- One of two endless tracks on which a caravan trolley drives and steers, by running them at different speeds on paving, gravel and grass.
- Datum: the line through both wheel axles and the middle between the track's edges.
- Two wheels, 256 mm apart, 103.7 mm over the teeth. Each has 26 grooves, 2.55 deep, 6.6 wide at the mouth and 4.7 at the floor, for a pitch of 12.8 mm at radius 53.
- Both wheels and three ground rollers have a V-groove, 7.5 mm outboard of the middle, about 11 mm wide at the wheels' rim, with its floor about 45.4 from the line of the axles.
- The pull is carried by an endless cord sleeve, 845 mm long and 140 wide.
- Guide clips stand 76.5 mm from the middle outboard and 76.9 mm inboard.
- The axles are 67 mm above hard ground.
- Loads: 1.3 kN pull, 1.6 kN weight, 1.3 kN sideways.
- 4,000 a year.

Natural rubber grips and stands tearing on gravel. It is cured round the cord sleeve in a mould, on a toothed drum, so teeth, guide and tread come out in one piece.

The belt is 150 mm wide, which leaves at least 1.5 mm to the clips, and 4.6 mm thick, so it bends easily round the wheels. It has 66 teeth, 2.3 mm high. Thirteen of them are in each wheel, so the peak pull is about 100 N a tooth.

The guide is 6 mm high, 10 mm wide at its root and 6 mm at its tip, with 0.5 mm of play in the grooves. It takes the sideways load that would otherwise push the track off.

The tread has 33 rows of lugs, 10.5 mm high, to reach the ground. A row stands over every second tooth, which leaves the thin belt between free to bend. Three gaps split a row into four lugs, and every other row is mirrored, so the gaps of neighbouring rows don't line up, except at the one place where the odd number of rows closes.

The model, in build123d:

```python
"""Track. Its z points outboard."""

from math import degrees, pi
from build123d import *

SIDES = (-1, 1)
BELT_PITCH, BELT_TEETH, WHEEL_TEETH = 12.8, 66, 26
WHEELBASE = (BELT_TEETH - WHEEL_TEETH) * BELT_PITCH / 2
AXLE_X, AXLE_Z = WHEELBASE / 2, 67
PITCH_R = WHEEL_TEETH * BELT_PITCH / (2 * pi)
TRACK_Y, TRACK_W = 129.5, 150
BELT_IN_R, BELT_OUT_R = 51.9, 56.5
CORD_T, CORD_W = 0.7, 140  # on the pitch line, behind 0.7 of nylon facing
GUIDE_ROOT, GUIDE_TIP, GUIDE_H, GUIDE_PLAY = 10, 6, 6, 0.5  # a K10 V-guide all round the inside takes the side loads of steering
GUIDE_R = BELT_IN_R - GUIDE_H
TOOTH_H, TOOTH_ROOT, TOOTH_TIP = 2.3, 6, 4.3
LUG_PITCH, LUG_PHASE, LUG_ROOT, LUG_TIP = 2 * BELT_PITCH, BELT_PITCH / 4, 13, 7.5
LUG_GAPS, GAP_TOP, GAP_FOOT = (23.5, -5, -33.5), 11, 3
LUG_RAMP, LUG_DROP = 14.5, 4.5
LUG_ROWS = range(-(BELT_TEETH // 4), BELT_TEETH // 4 + 1)
CHANNEL_Y = 200
INNER_BAR_Y = 59
SHIM_T = 1  # DIN 988, picked in steps of 0.1 to take up the play along the cross shafts and the axles
HUB_Y = INNER_BAR_Y + SHIM_T
HUB_L = CHANNEL_Y - SHIM_T - HUB_Y
HALF_W = 62
WHEEL_MID = HUB_Y + HUB_L - HALF_W


def guide_half(r, play=GUIDE_PLAY):
    """Half the width of the track's guide, or of a groove for it, at r from the line of the axles."""
    return GUIDE_TIP / 2 + (r - GUIDE_R) * (GUIDE_ROOT - GUIDE_TIP) / (2 * GUIDE_H) + play


def on_belt(s):
    """The place on the line of the axles for what lies s along the belt from the middle of its upper run; its y points outward."""
    arc = pi * PITCH_R
    s = (s + AXLE_X) % (2 * (WHEELBASE + arc))
    way = 1 if s < WHEELBASE + arc else -1
    s -= (WHEELBASE + arc) * (way < 0)
    return Location((way * (min(s, WHEELBASE) - AXLE_X), 0), 90 * (way - 1) - degrees(max(s - WHEELBASE, 0) / PITCH_R))


def lug_row(way):
    """Two long and two short lugs; the longest one lies toward z * way."""
    sunk, half = BELT_OUT_R - 1.5, TRACK_W / 2
    with BuildPart() as p:
        with BuildSketch():
            spread = (LUG_ROOT - LUG_TIP) / 2 * (AXLE_Z - sunk) / (AXLE_Z - BELT_OUT_R)
            Polygon((-LUG_TIP / 2 - spread, sunk), (LUG_TIP / 2 + spread, sunk), (LUG_TIP / 2, AXLE_Z), (-LUG_TIP / 2, AXLE_Z), align=None)
        extrude(amount=half, both=True)
        with BuildSketch(Plane.ZY):
            for gap in LUG_GAPS:
                with Locations((way * gap, 0)):
                    Polygon((-GAP_FOOT / 2, BELT_OUT_R + 1), (GAP_FOOT / 2, BELT_OUT_R + 1), (GAP_TOP / 2, AXLE_Z), (-GAP_TOP / 2, AXLE_Z), align=None)
            Polygon((half, AXLE_Z - LUG_DROP), (half, AXLE_Z), (half - LUG_RAMP, AXLE_Z), align=None)
            Polygon((-half, AXLE_Z - LUG_DROP), (LUG_RAMP - half, AXLE_Z), (-half, AXLE_Z), align=None)
        extrude(amount=LUG_ROOT, both=True, mode=Mode.SUBTRACT)
    return p.part


def make_track_cord():
    """The aramid cord that carries the track's pull, wound on a nylon facing; the wheels bear on this between the teeth."""
    with BuildSketch() as room:
        SlotCenterToCenter(WHEELBASE, 2 * BELT_IN_R)
        with Locations(*[on_belt(LUG_PHASE + k * BELT_PITCH) * Pos(0, PITCH_R) for k in range(BELT_TEETH)]):
            Rectangle(TOOTH_ROOT + 0.6, 2 * TOOTH_H)
        SlotCenterToCenter(WHEELBASE, 2 * PITCH_R - CORD_T, mode=Mode.INTERSECT)
    with BuildPart() as p:
        with BuildSketch():
            SlotCenterToCenter(WHEELBASE, 2 * PITCH_R + CORD_T)
            add(room.sketch, mode=Mode.SUBTRACT)
        extrude(amount=CORD_W / 2, both=True)
    return p.part


def track_guide():
    sunk = BELT_IN_R + 0.3
    with BuildSketch() as section:
        with Locations((0, WHEEL_MID - TRACK_Y)):
            Polygon((GUIDE_R, -GUIDE_TIP / 2), (sunk, -guide_half(sunk, 0)), (sunk, guide_half(sunk, 0)), (GUIDE_R, GUIDE_TIP / 2), align=None)
    return oval(section.sketch)


def oval(section):
    """The solid that a half section (distance from the line of the axles, height) sweeps round both axles."""
    with BuildPart() as p:
        extrude(Plane.YZ * section, amount=AXLE_X, both=True)
        revolve(Plane.YZ.offset(-AXLE_X) * section, Axis((-AXLE_X, 0, 0), (0, 0, 1)), 180)
        mirror(about=Plane.XZ)
        mirror(about=Plane.YZ)
    return p.part


rows = {way: lug_row(way) for way in SIDES}
with BuildPart() as p:
    with BuildSketch():
        SlotCenterToCenter(WHEELBASE, 2 * BELT_OUT_R)
        SlotCenterToCenter(WHEELBASE, 2 * BELT_IN_R, mode=Mode.SUBTRACT)
        root, tip = BELT_IN_R + 0.5, BELT_IN_R - TOOTH_H
        foot = TOOTH_TIP / 2 + (TOOTH_ROOT - TOOTH_TIP) / 2 * (root - tip) / TOOTH_H
        with Locations(*[on_belt(LUG_PHASE + k * BELT_PITCH) for k in range(BELT_TEETH)]):
            Polygon((-TOOTH_TIP / 2, tip), (TOOTH_TIP / 2, tip), (foot, root), (-foot, root), align=None)
    extrude(amount=TRACK_W / 2, both=True)
    add(track_guide())
    add([on_belt(LUG_PHASE + k * LUG_PITCH) * rows[-1 if k % 2 else 1] for k in LUG_ROWS])
    add(make_track_cord(), mode=Mode.SUBTRACT)

result = p.part
```
